- Anchors one end of a wire bail that holds a cable connector on a resin bushing. Two per bushing, 40,000 a year.
- Datum: the flat resin face it stands out of. The bail's Ø4 eye is centred 10 mm above that face, 34 mm from the bushing's axis.
- Pull: 500 N away from the face, leaning 15° toward the axis.
- A clamp ring of Ø72 bore surrounds it above the face.
- It is cast into filled epoxy at 140 °C and may go up to 20 mm deep. A plain slot in the mould holds the part that stays outside.
- Damp air in service.

The pull is mostly straight, with a sideways share of 500 × sin 15° = 129 N. A flat plate takes both, and it can be pierced and blanked from strip in one die, then zinc plated against damp.

I use S355, 3 mm thick and 10 mm wide. At the resin face the hook's lever is 12 mm, so bending gives 129 × 12 / 15 = 104 MPa and the direct pull another 16, about a third of yield.

The plate is 31 mm long with full-round ends and two equal Ø4 holes 21 mm apart. One is the eye. The other lies 11 mm deep, where resin fills it and keys the tail against pulling out. With both ends alike, the plate can't go in upside down.

Its outer corners reach radius 35.85, so the clamp ring passes with only 0.15 mm to spare and must be fitted centred.

The part in FreeCAD (millimetres):

```python
"""Bail holder, lying flat.

The origin is midway between the holes, on the side toward the bushing's axis.
+X points out of the resin, whose face is at X = 0.5.
"""

import FreeCAD as App
import Part
from FreeCAD import Vector

HOLDER_W = 10
HOLDER_T = 3
EYE_D = 4
EYE_SPAN = 21

holder = Part.makeBox(EYE_SPAN, HOLDER_W, HOLDER_T, Vector(-EYE_SPAN / 2, -HOLDER_W / 2, 0))
ends = [Vector(-EYE_SPAN / 2, 0, 0), Vector(EYE_SPAN / 2, 0, 0)]
holder = holder.multiFuse([Part.makeCylinder(HOLDER_W / 2, HOLDER_T, p) for p in ends])
holder = holder.removeSplitter()
for p in ends:
    holder = holder.cut(Part.makeCylinder(EYE_D / 2, HOLDER_T, p))

result = holder
Part.show(result)
```
